- Touch-safe socket body, 230 V, 32 A, V-0, outdoors. Rain enters the open well; behind the cover stays dry. 20,000 a year.
- Datum: rim centre; y up, z forward; mm.
- Type 2 plug (IEC 62196-2): well 51.8, flat y 18.9, depth 35.5. Tubes from z −8: 13.8 for 6 pins at (0,0), (±16,0), (±8,−13.9); 9.3 for 3 pins at (±8,11.2). Lower two unused.
- Contacts: sleeves 8.4/4.6; collars 10.4/6.8, 2.5 thick, backs z −45. Mouths: earth z −13, power −15.5, pilots −17.5.
- Cover: inside z −16.2, hole 59.2, screws (±33,±23.5), gasket pressed to 1.35. Hollow bezel ahead of z −13.7. Light stems, 3.4, at (±42.8,0).
- Contact retainer: z −46.6, screws (±21,±13.3). Presses a 2 mm silicone wire seal to 1.6 against the open backs of the contact cavities, z −45.
- Lock: 4 pin from above, z −26, with O-ring; housing screws (±21.5,26), z −30.2.
- 100 N pull on locked plug.

One piece has to insulate the contacts, guide the plug, hold it against 100 N and lead rain away. Moulded PA6-GF30 V0 gives the stiffness and the fire rating.

The holes in front of the sleeves are 6.7 and 3.7 mm wide where the sleeves end. Pins pass, but a finger doesn't, and the sleeves can't come forward.

A gutter along the bottom of the well falls 2.4° forward to a 4 mm hole, which opens into the bezel ahead of the sealed cover. Slots under the contact cavities drain them into the well.

The lock pin runs through a solid block above the flat. About 4.6 mm of plastic bears it, not counting the O-ring's seat. A 100 N pull acts on the pin's free end and tips it, so the edge of its hole carries the most and has to be tested.

Four collars on the flange, 1.35 mm high, bear on the cover and set the gasket's squeeze. The space above the flat is cored to avoid a thick section.

CAD program (build123d, mm):

```python
"""Socket insulator."""

import math
from build123d import *

DEPTH = 82
DRAFT = 0.6
FASCIA_T = 2
COVER_T = 2.5
COVER_Z = DEPTH - FASCIA_T
INSIDE_Z = COVER_Z - COVER_T
BOSS_D, PILOT_D, CLEAR_D = 6.2, 2.5, 3.2  # for 2.9 thread-forming screws
ROOT_R = 0.8
BEZEL_H = 18.5
FLAP_T = 3
ARC_R = 42.8
LIP_GAP = 1.8
STEM_D, STEMS = 3.6, [(-ARC_R, 0), (ARC_R, 0)]
FACE_Z = COVER_Z + BEZEL_H
WELL_D, WELL_FLAT, WELL_DEPTH, TUBE_SETBACK = 51.8, 18.9, 35.5, 8
POLES = {"L": (16, 0), "N": (-16, 0), "PE": (0, 0)}
PILOTS = {"CP": (-8, 11.2), "PP": (8, 11.2)}
SPARES = [(-8, -13.9), (8, -13.9)]
POWER = dict(tube=13.8, pin=6, bore=5.7, relief=6.2, sleeve=8.4, collar=10.4, barrel=5.6, core=3.6, slit=0.8, root=7, cavity=8.9)
PILOT = dict(tube=9.3, pin=3, bore=2.7, sleeve=4.6, collar=6.8, barrel=3.3, core=1.2, slit=0.6, root=4, cavity=5.5)
CONTACT_L = 29.5
EARTH_LEAD = 2.5
PILOT_LAG = 2
COLLAR_L = 2.5
WELL_LEAD, WELL_CORNER, TUBE_LEAD = 1.5, 1.8, 0.7
SLOT_W, SLOT_OPEN, SLOT_RIB, GUTTER_D, GUTTER_Y, GUTTER_FALL, DRAIN_D, DRAIN_Z = 1.8, 2, 4.6, 9, -22.9, 2.4, 4, -10.5
SOCKET_R, SOCKET_WALL, SOCKET_BACK, FLANGE_T = 29, 2.6, -45, 3
FLANGE_W = 95.4
FLANGE_H = 63
GASKET_GAP = 1.35
MAT_GAP = 1.6
SOCKET_BOSS_D = 8
SOCKET_SCREWS = [(i * 33, j * 23.5) for i in (-1, 1) for j in (-1, 1)]
RETAINER_SCREWS = [(i * 21, j * 13.3) for i in (-1, 1) for j in (-1, 1)]
RIM_Z = FACE_Z - FLAP_T - LIP_GAP
FLANGE_FRONT = INSIDE_Z - GASKET_GAP - RIM_Z
FLANGE_BACK = FLANGE_FRONT - FLANGE_T
RETAINER_Z = SOCKET_BACK - MAT_GAP
LOCK_Z = -26
PIN_D = 4
GUIDE_TOP = 25.5
LOCK_FLOOR = -4.2
LOCK_SCREWS = [(-21.5, 26), (21.5, 26)]
CENTRE = [(0, 0)]
ON_BASE = (Align.CENTER, Align.CENTER, Align.MIN)
ABOVE = (Align.CENTER, Align.MIN)
CUT = Mode.SUBTRACT


def slope(angle):
    return math.tan(math.radians(angle))


def up(z):
    return Plane.XY.offset(z)


def down(z):
    """Sketch plane that looks toward the back of the case (its x is mirrored)."""
    return Plane((0, 0, z), (-1, 0, 0), (0, 0, -1))


def cone(d, z0, z1, places=CENTRE, draft=DRAFT, mode=Mode.ADD):
    """Round bosses or holes, d across at z0 and narrowing toward z1 (widening, if the draft is negative)."""
    length = abs(z1 - z0)
    with Locations(*[Pos(x, y, z0) * Rot(0 if z1 > z0 else 180, 0, 0) for x, y in places]):
        if draft:
            Cone(d / 2, d / 2 - length * slope(draft), length, align=ON_BASE, mode=mode)
        else:
            Cylinder(d / 2, length, align=ON_BASE, mode=mode)


def rod(d, z0, z1, places=CENTRE, mode=Mode.ADD):
    cone(d, z0, z1, places, 0, mode)


def boss(d, tip, foot, places, blend=ROOT_R):
    """Drafted bosses, d across at the tip and blended into the wall at their foot."""
    high = abs(tip - foot)
    r = d / 2 + (high - blend) * slope(DRAFT)
    with BuildPart(mode=Mode.PRIVATE) as one:
        with BuildSketch(Plane.XZ):
            with BuildLine():
                Polyline((r, blend), (d / 2, high), (0, high), (0, 0), (r + blend, 0))
                RadiusArc((r + blend, 0), (r, blend), blend)
            make_face()
        revolve()
    with Locations(*[Pos(x, y, foot) * Rot(0 if tip > foot else 180, 0, 0) for x, y in places]):
        add(one.part)


def blend_root(part, z, r=ROOT_R):
    """Rounds the inside corners that the last feature has made at height z."""
    fillet(part.edges(Select.LAST).filter_by_position(Axis.Z, z - 0.01, z + 0.01), r)


def flange_outline():
    RectangleRounded(FLANGE_W, FLANGE_H, 13)
    Circle(SOCKET_R + 6)


def well_outline(grow):
    with BuildSketch(mode=Mode.PRIVATE) as well:
        Circle(WELL_D / 2 + grow)
        with Locations((0, WELL_FLAT + grow)):
            Rectangle(WELL_D + 20, 20, align=ABOVE, mode=CUT)
        fillet(well.vertices().group_by(Axis.Y)[-1], WELL_CORNER + grow)
    add(well.sketch)


CAVITIES = [(size, places, SOCKET_BACK + CONTACT_L + lead + 1) for size, places, lead in (
    (POWER, [POLES["L"], POLES["N"], *SPARES], 0), (POWER, [POLES["PE"]], EARTH_LEAD), (PILOT, list(PILOTS.values()), -PILOT_LAG))]


def make_lock_bore():
    """The lock pin's hole and the seat of its O-ring, along y."""
    with BuildPart() as p:
        rod(PIN_D + 0.2, WELL_FLAT - 1, GUIDE_TOP)
        rod(PIN_D + 2.4, GUIDE_TOP - 2.1, GUIDE_TOP + 1)
    return p.part.moved(Pos(0, 0, LOCK_Z) * Rot(-90, 0, 0))


def make_drain():
    """Hole from the well's gutter into the bezel, outside the sealed case."""
    with BuildPart() as p:
        cone(DRAIN_D, -GUTTER_Y, SOCKET_R + 12, draft=-1.2)
    return p.part.moved(Pos(0, 0, DRAIN_Z) * Rot(90, 0, 0))


def make_drain_slots():
    """A slot under each cavity, which opens into the well at the foot of its tube."""
    with BuildPart() as p:
        with BuildSketch(up(SOCKET_BACK)):
            for size, places, _ in CAVITIES:
                with Locations(*places):
                    Rectangle(SLOT_W, size["tube"] / 2 + 0.6, rotation=180, align=ABOVE)
        extrude(amount=SLOT_OPEN - WELL_DEPTH - SOCKET_BACK, taper=DRAFT)
    return p.part


floor = -WELL_DEPTH - SOCKET_WALL
with BuildPart() as p:
    with BuildSketch(up(FLANGE_BACK)):
        flange_outline()
    extrude(amount=FLANGE_T)
    boss(2 * SOCKET_R, 0, FLANGE_FRONT, CENTRE, 1.2)
    with BuildSketch(down(FLANGE_BACK)):
        well_outline(SOCKET_WALL + 0.1)
    extrude(amount=FLANGE_BACK - floor, taper=DRAFT)
    blend_root(p, FLANGE_BACK, 1)
    with BuildSketch(down(FLANGE_BACK)), Locations((0, WELL_FLAT)):
        Rectangle(PIN_D + 5.4, GUIDE_TOP - WELL_FLAT + 0.05, align=ABOVE)
    extrude(amount=FLANGE_BACK - LOCK_Z + 4.6, taper=DRAFT)
    # Well with a lead-in and a gutter that falls forward; the segment over its flat is cored
    for grow, depth, draft in ((0.2 + WELL_LEAD, WELL_LEAD + 0.5, 45), (0.2, WELL_DEPTH, DRAFT)):
        with BuildSketch(down(0)):
            well_outline(grow)
        extrude(amount=depth, taper=draft, mode=CUT)
    blend_root(p, -WELL_DEPTH, 1)
    cone(GUTTER_D, 0, -WELL_DEPTH, [(0, GUTTER_Y)], GUTTER_FALL, CUT)
    with BuildSketch(down(0)) as segment:
        Circle(WELL_D / 2 + 0.2)
        with Locations((0, WELL_FLAT + SOCKET_WALL)):
            Rectangle(WELL_D, 10, align=ABOVE, mode=Mode.INTERSECT)
        fillet(segment.vertices(), 0.9)
    extrude(amount=-FLANGE_BACK - 2, taper=DRAFT, mode=CUT)
    for size, places, guide in CAVITIES:
        boss(size["tube"] - 0.3, -TUBE_SETBACK, -WELL_DEPTH, places)
        chamfer(p.edges(Select.LAST).group_by(Axis.Z)[-1], TUBE_LEAD)
        boss(size["tube"] - 0.15, SOCKET_BACK, floor, places)
        cone(SLOT_RIB, SOCKET_BACK, floor, [(x, y - size["tube"] / 2 + 0.6) for x, y in places], -DRAFT)
        cone(size["cavity"], guide, SOCKET_BACK, places, -0.8, CUT)
        rod(size["collar"] + 0.3, SOCKET_BACK, SOCKET_BACK + COLLAR_L, places, CUT)
        cone(size["pin"] + 0.7, guide, -TUBE_SETBACK, places, -DRAFT, CUT)
    cone(BOSS_D, floor, RETAINER_Z, RETAINER_SCREWS)
    cone(PILOT_D, RETAINER_Z, floor, RETAINER_SCREWS, mode=CUT)
    boss(BOSS_D - 0.2, LOCK_Z + LOCK_FLOOR, FLANGE_BACK, LOCK_SCREWS)
    cone(PILOT_D, LOCK_Z + LOCK_FLOOR, FLANGE_BACK, LOCK_SCREWS, mode=CUT)
    # Collars bear on the cover and set the gasket's squeeze
    rod(SOCKET_BOSS_D, FLANGE_FRONT, FLANGE_FRONT + GASKET_GAP, SOCKET_SCREWS)
    cone(CLEAR_D, FLANGE_BACK, FLANGE_FRONT + GASKET_GAP, SOCKET_SCREWS, -DRAFT, CUT)
    rod(STEM_D + 0.2, FLANGE_BACK, FLANGE_FRONT, STEMS, CUT)
    add([make_lock_bore(), make_drain_slots(), make_drain()], mode=CUT)

result = p.part
```
